The shaft of a 200 W servo motor turns at 3000 rpm and carries pulley, rotor and encoder. Stations run from the mounting face, backward positive. The pulley end is 12 h6 from -30 mm, with a 4 mm keyway 20 mm long, open at the tip, and an M3 thread. A bearing of 15 mm bore sits from 1 to 12 mm, one of 10 mm bore from 55 to 63 mm. Between them a laminated core with a 16.08 mm bore and a 2.94 mm key tab lies from 21 to 49 mm, with a 3 mm thick ring of 16 mm bore pressed on at each end. An encoder hub of 8 mm bore ends near 96.5 mm and is held by two M3 set screws at 94.5 mm, a right angle apart. One of them stands in line with the core's key tab, because the encoder's signals must match the rotor's poles. The pulley pulls 245 N at -15 mm, with 68 N axially and 1.91 N m at peak. 10,000 shafts are made a year.

Stress is low: at the step behind the pulley seat, bending is 245 x 11.8 / 169 = 17 MPa. C45 is ample unhardened, and the work goes into the fits. The shaft is turned, its keyways and flats are milled, and all seats are ground in one holding so that they run true to each other. That takes a centre in both ends. At the pulley end a bare M3 mouth would give the grinder's centre only the thread's edge to run on, so the mouth has a 60 degree countersink, 5.3 mm wide and 2 mm deep. It leaves 7 mm of thread, and 0.8 mm of steel between its rim and the keyway's floor.

A 19 mm collar from 12 to 18 mm is the only high point. The front bearing comes on from the pulley end and stops on it; rings, core, rear bearing and encoder come on from behind over falling diameters of 16, 10 and 8 mm. A 13 mm shoulder stops the rear bearing.

The core seat is 16.03 mm, so the rings press on and the core slides. A 3 mm keyway, open to the rear, takes its tab. Grooves 1.3 mm wide and 0.25 mm deep let the grinding wheel run out at the three shoulders. Two flats 0.3 mm deep keep set-screw burrs off the encoder's seat.

CAD program (CadQuery, mm):

```python
"""Shaft."""

from math import radians, tan
import cadquery as cq

STACK_Z = 21
FRONT_BEARING_Z = 1
REAR_BEARING_Z = 55
LEAD_IN = 0.3
SCREW = {2: (0.4, 1.6, 2.2, 4, 1.6), 2.5: (0.45, 2.05, 2.7, 5, 2.1), 3: (0.5, 2.5, 3.4, 5.6, 2.4)}
TAP_DEPTH = 9
DRILL_POINT = 140
FRONT_BEARING = (15, 35, 11, 21.4)
REAR_BEARING = (10, 26, 8, 15.1)
FRONT_BEARING_END = FRONT_BEARING_Z + FRONT_BEARING[2]
SHEETS = 56
SHEET_T = 0.5
STACK_L = SHEETS * SHEET_T  # +-0.25: the die's count is set to the gauge of each coil of strip
RING_BORE = 16
RING_T = 3
CORE_KEY_W, CORE_KEY_DEPTH = 3, 1.2
SHAFT_D, SHAFT_OUT, TIP_EDGE = 11.995, 30, 0.6
STEP_Z, STEP_EDGE = -3.2, 0.5
KEY_W = 4
KEY_DEPTH = 2.5
KEY_L = 20
FRONT_JOURNAL_D, REAR_JOURNAL_D = FRONT_BEARING[0] + 0.011, REAR_BEARING[0] + 0.004
COLLAR_D, CORE_SEAT_D, SHOULDER_D = 19, RING_BORE + 0.03, 13
CORE_SEAT_FROM, CORE_SEAT_TO = STACK_Z - RING_T, STACK_Z + STACK_L + RING_T + 0.5
TAIL_FROM, TAIL_END = REAR_BEARING_Z + REAR_BEARING[2] + 0.5, 96.5
RELIEF_W, RELIEF_DEPTH = 1.3, 0.25
FLAT_DEPTH, FLAT_L = 0.3, 5
ENCODER_BORE = 8
TAIL_D = ENCODER_BORE - 0.015


def slope(angle):
    return tan(radians(angle))


def turned(points):
    """A solid of revolution about Z, from its (radius, z) half section."""
    return cq.Workplane("XZ").polyline(points).close().revolve(360, (0, 0, 0), (0, 1, 0))


def tapped_hole(size, depth):
    """A blind tapped hole, from z = 0 downward."""
    pitch, drill = SCREW[size][:2]
    drilled = depth + 3 * pitch
    return turned([(0, 0), (size / 2, 0), (size / 2, -depth), (drill / 2, -depth), (drill / 2, -drilled),
                   (0, -drilled - drill / 2 / slope(DRILL_POINT / 2))])


def top_plane(height):
    """A plane at this height above the axis: its X across, its Y toward the pulley end."""
    return cq.Plane((0, height, 0), (1, 0, 0), (0, 1, 0))


SHAFT_FRONT = [(SHAFT_D / 2 - TIP_EDGE, -SHAFT_OUT), (SHAFT_D / 2, TIP_EDGE - SHAFT_OUT), (SHAFT_D / 2, STEP_Z),
               (FRONT_JOURNAL_D / 2 - STEP_EDGE, STEP_Z), (FRONT_JOURNAL_D / 2, STEP_Z + STEP_EDGE), (FRONT_JOURNAL_D / 2, FRONT_BEARING_END),
               (COLLAR_D / 2 - LEAD_IN, FRONT_BEARING_END), (COLLAR_D / 2, FRONT_BEARING_END + LEAD_IN)]
SHAFT_REAR = [(COLLAR_D / 2, CORE_SEAT_FROM - LEAD_IN), (COLLAR_D / 2 - LEAD_IN, CORE_SEAT_FROM), (CORE_SEAT_D / 2, CORE_SEAT_FROM),
              (CORE_SEAT_D / 2, CORE_SEAT_TO - 0.5), (CORE_SEAT_D / 2 - LEAD_IN, CORE_SEAT_TO), (SHOULDER_D / 2, CORE_SEAT_TO),
              (SHOULDER_D / 2, REAR_BEARING_Z), (REAR_JOURNAL_D / 2, REAR_BEARING_Z), (REAR_JOURNAL_D / 2, TAIL_FROM - 0.5),
              (REAR_JOURNAL_D / 2 - LEAD_IN, TAIL_FROM), (TAIL_D / 2, TAIL_FROM), (TAIL_D / 2, TAIL_END - 0.5), (TAIL_D / 2 - 0.5, TAIL_END)]
SHAFT_ROOTS = [(SHAFT_D / 2, STEP_Z), (SHOULDER_D / 2, CORE_SEAT_TO), (TAIL_D / 2, TAIL_FROM)]  # inner corners, rounded
SHAFT_RELIEFS = [(FRONT_JOURNAL_D, FRONT_BEARING_END - RELIEF_W), (CORE_SEAT_D, CORE_SEAT_FROM), (REAR_JOURNAL_D, REAR_BEARING_Z)]
CENTRE_D, TIP_CENTRE_D = 2.5, 5.3  # 60 degree centres for grinding: in the tail, and in the mouth of the M3 hole


def is_root(edge):
    return any(abs(edge.radius() - r) < 1e-3 and abs(edge.Center().z - z) < 1e-3 for r, z in SHAFT_ROOTS)


shaft = turned([(0, TIP_CENTRE_D / 2 / slope(30) - SHAFT_OUT), (TIP_CENTRE_D / 2, -SHAFT_OUT), *SHAFT_FRONT, *SHAFT_REAR,
                (CENTRE_D / 2, TAIL_END), (0, TAIL_END - CENTRE_D / 2 / slope(30))])
shaft = shaft.edges("%CIRCLE").filter(is_root).fillet(0.5)

for d, z in SHAFT_RELIEFS:
    shaft = shaft.cut(cq.Workplane("XY", origin=(0, 0, z)).circle(d).circle(d / 2 - RELIEF_DEPTH).extrude(RELIEF_W))

shaft = shaft.cut(tapped_hole(3, TAP_DEPTH).rotate((0, 0, 0), (1, 0, 0), 180).translate((0, 0, -SHAFT_OUT)))

# Keyway, open at the tip
shaft = shaft.cut(
    cq.Workplane(top_plane(SHAFT_D / 2 - KEY_DEPTH))
    .center(0, SHAFT_OUT)
    .slot2D(2 * KEY_L, KEY_W, 90)
    .extrude(KEY_W)
)

# Keyway for the core's tabs, and two flats for the encoder's set screws
shaft = shaft.cut(
    cq.Workplane(top_plane(CORE_SEAT_D / 2 - CORE_KEY_DEPTH))
    .center(0, -CORE_SEAT_TO)
    .slot2D(2 * (CORE_SEAT_TO - STACK_Z) + CORE_KEY_W, CORE_KEY_W, 90)
    .extrude(CORE_KEY_W)
)
flat = cq.Workplane("XY", origin=(TAIL_D / 2, 0, TAIL_END)).box(2 * FLAT_DEPTH, TAIL_D, 2 * FLAT_L)
shaft = shaft.cut(flat).cut(flat.rotate((0, 0, 0), (0, 0, 1), 90))

result = shaft
```
